A wide ball screw lifts shelves in a warehouse vehicle. This is its turning, rising half, outside the balls. Heights are from the floor with the lift lowered.

- Motion: rises 75 mm in 2.5 turns, lead 30, right-hand.
- Balls: acetal, 15.875 mm, on a 238 mm circle. Two fixed circuits are centred at 284 and 321.5 mm, each one lead tall.
- Inside it: a fixed ring of 236.5 mm outer diameter.
- On top, at 348 mm: a casting that registers on 279 mm, with eight M6 and a 5 mm dowel.
- Round it: a gear of 277 mm bore from 185 to 221 mm, with four radial M5 at 193 mm, at 15, 75, 255 and 315°.
- Below, at 172 mm: a stop lug with two M6, 14° apart.
- Load: 4,454 N with 510 N m of tilt, and 175 N m from the gear.
- Dry, dusty air, no grease; passes a 285 mm opening.
- 1,500 a year.

Plastic balls press gently enough for aluminium, so the ring is turned from 6061-T6 tube and hard anodised, with PTFE in the pores for dry running.

The race is a gothic arch of 8.5 mm radius, a little larger than the ball's. One flank faces the ball from above and one from below, each at about 40°, and so the race carries load, lift-off and tilt. A relieved root keeps the ball off the bottom.

Raised, the lower circuit's balls come down to 15 mm above the bottom edge. Lowered, the upper circuit's balls reach 5 mm below the top edge. So the 176 mm height holds both throughout the stroke.

Behind the race's root 12.4 mm of wall remains, and 11.3 mm at the gear's seat. The axial M6 threads sit on radius 133, near its middle. The radial gear screws stand clear of the race's root, so that about 1.4 mm or more of wall remains between their holes and the race.

The gear's seat is 276.9 mm, and ends at a shoulder against which the gear is pushed from below.

The part in CadQuery (millimetres):

```python
"""Outer ring."""

import math
import cadquery as cq


def polar(r, degrees):
    return r * math.cos(math.radians(degrees)), r * math.sin(math.radians(degrees))


SCREW_D = 279
BALL_D = 15.875
BALL_R = 119
RING_GAP = 0.75
LEAD = 30
RACE_R, RACE_PLAY, RACE_ANGLE, RACE_EDGE, ROOT_W, ROOT_DEPTH, ROOT_SIDE = 8.5, 0.05, 40, 0.25, 5.65, 8.1, 0.6
OUTER_Z0, OUTER_Z1, OUTER_BOLT_R = 172, 348, 133
BOLT_ANGLES = [22.5 + 45 * k for k in range(8)]
DOWEL_D = 5
DOWEL_IN = 10
OUTER_DOWEL = polar(OUTER_BOLT_R, 90)
RETURNS = [(0, 284), (90, 284 + 1.25 * LEAD)]  # angle and height of the two ball returns
LUG_ANGLES = (173, 187)
GEAR_SEAT_D, GEAR_PLAY, GEAR_Z, GEAR_HUB_H, GEAR_W = 277, 0.1, 185, 16, 20
GEAR_SCREW_ANGLES, GEAR_THREAD_L = [15, 75, 255, 315], 10  # between the turns of the race
PITCH = {3: 0.5, 4: 0.7, 5: 0.8, 6: 1, 8: 1.25, 10: 1.5, 12: 1.75}
TAP_DRILL = {3: 2.5, 4: 3.3, 5: 4.2, 6: 5, 8: 6.8, 10: 8.5, 12: 10.2}


def tapped(plane, d, depth):
    """A blind thread below the plane, with the tap drill's run-on."""
    drilled = cq.Workplane(plane).circle(TAP_DRILL[d] / 2).extrude(-(depth + 2 * PITCH[d]))
    return cq.Workplane(plane).workplane(offset=2).circle(d / 2).extrude(-(depth + 2)).union(drilled)


def turned(*points):
    """A profile of radii and heights, revolved."""
    return cq.Workplane("XZ").polyline(points).close().revolve(360, (0, 0, 0), (0, 1, 0))


def facing(angle, z, r=0.0):
    """A plane at radius r whose normal points outward at that angle about the lift axis; its y is up."""
    x, y = polar(1, angle)
    return cq.Plane((r * x, r * y, z), (-y, x, 0), (x, y, 0))


RACE_Z = RETURNS[0][1] - LEAD / 2  # where the race crosses +x
ARCH = polar(RACE_R - BALL_D / 2 - RACE_PLAY, RACE_ANGLE)  # each flank's centre lies this far past the ball's, across and along the axis
FLANK_DEPTHS = RING_GAP + RACE_EDGE, ROOT_DEPTH / 2, ROOT_DEPTH - ROOT_SIDE
GEAR_THREADS = [facing(a, GEAR_Z + GEAR_HUB_H / 2, GEAR_SEAT_D / 2) for a in GEAR_SCREW_ANGLES]


def race_half(depth):
    """Half the race's width, that far from the balls' circle."""
    return math.sqrt(RACE_R ** 2 - (depth + ARCH[0]) ** 2) - ARCH[1]


def race(way, z0, z1):
    """The turns of the ball race from z0 to z1: way is 1 in the outer ring, -1 in the inner."""
    half = race_half(FLANK_DEPTHS[0]) + FLANK_DEPTHS[0]
    root = BALL_R + way * ROOT_DEPTH
    upper = [(BALL_R + way * depth, race_half(depth)) for depth in FLANK_DEPTHS]
    lower = [(r, -h) for r, h in upper]
    piece = cq.Wire.makeHelix(LEAD, LEAD / 13, BALL_R).Edges()[0]
    helix = cq.Wire.assembleEdges(
        [piece.moved(cq.Location((0, 0, k * LEAD / 13), (0, 0, 1), k * 360 / 13)) for k in range(13)]
    )
    turn = (
        cq.Workplane("XZ")
        .moveTo(BALL_R, -half)
        .lineTo(*lower[0])
        .threePointArc(lower[1], lower[2])
        .lineTo(root, -ROOT_W / 2)
        .lineTo(root, ROOT_W / 2)
        .lineTo(*upper[2])
        .threePointArc(upper[1], upper[0])
        .lineTo(BALL_R, half)
        .close()
        .sweep(helix, isFrenet=True, transition="transformed")
    )
    first, last = math.floor((z0 - half - RACE_Z) / LEAD), math.ceil((z1 + half - RACE_Z) / LEAD)
    return [turn.translate((0, 0, RACE_Z + k * LEAD)) for k in range(first, last)]


bore, r, seat, shoulder = BALL_R + RING_GAP, SCREW_D / 2, (GEAR_SEAT_D - GEAR_PLAY) / 2, GEAR_Z + GEAR_HUB_H + GEAR_W
ring = turned(
    (bore, OUTER_Z0 + 1), (bore + 1, OUTER_Z0), (seat, OUTER_Z0), (seat, shoulder), (r, shoulder), (r, OUTER_Z1 - 0.5),
    (r - 0.5, OUTER_Z1), (bore + 1, OUTER_Z1), (bore, OUTER_Z1 - 1),
).rotate((0, 0, 0), (0, 0, 1), 45)
for turn in race(1, OUTER_Z0, OUTER_Z1):
    ring = ring.cut(turn)
for a in BOLT_ANGLES:
    ring = ring.cut(tapped(cq.Plane((*polar(OUTER_BOLT_R, a), OUTER_Z1), (1, 0, 0), (0, 0, 1)), 6, 14))
for a in LUG_ANGLES:
    ring = ring.cut(tapped(cq.Plane((*polar(OUTER_BOLT_R, a), OUTER_Z0), (1, 0, 0), (0, 0, -1)), 6, 14))
for plane in GEAR_THREADS:
    ring = ring.cut(tapped(plane, 5, GEAR_THREAD_L))
ring = ring.cut(cq.Workplane("XY", origin=(*OUTER_DOWEL, OUTER_Z1)).circle(DOWEL_D / 2).extrude(-DOWEL_IN))

result = ring
```
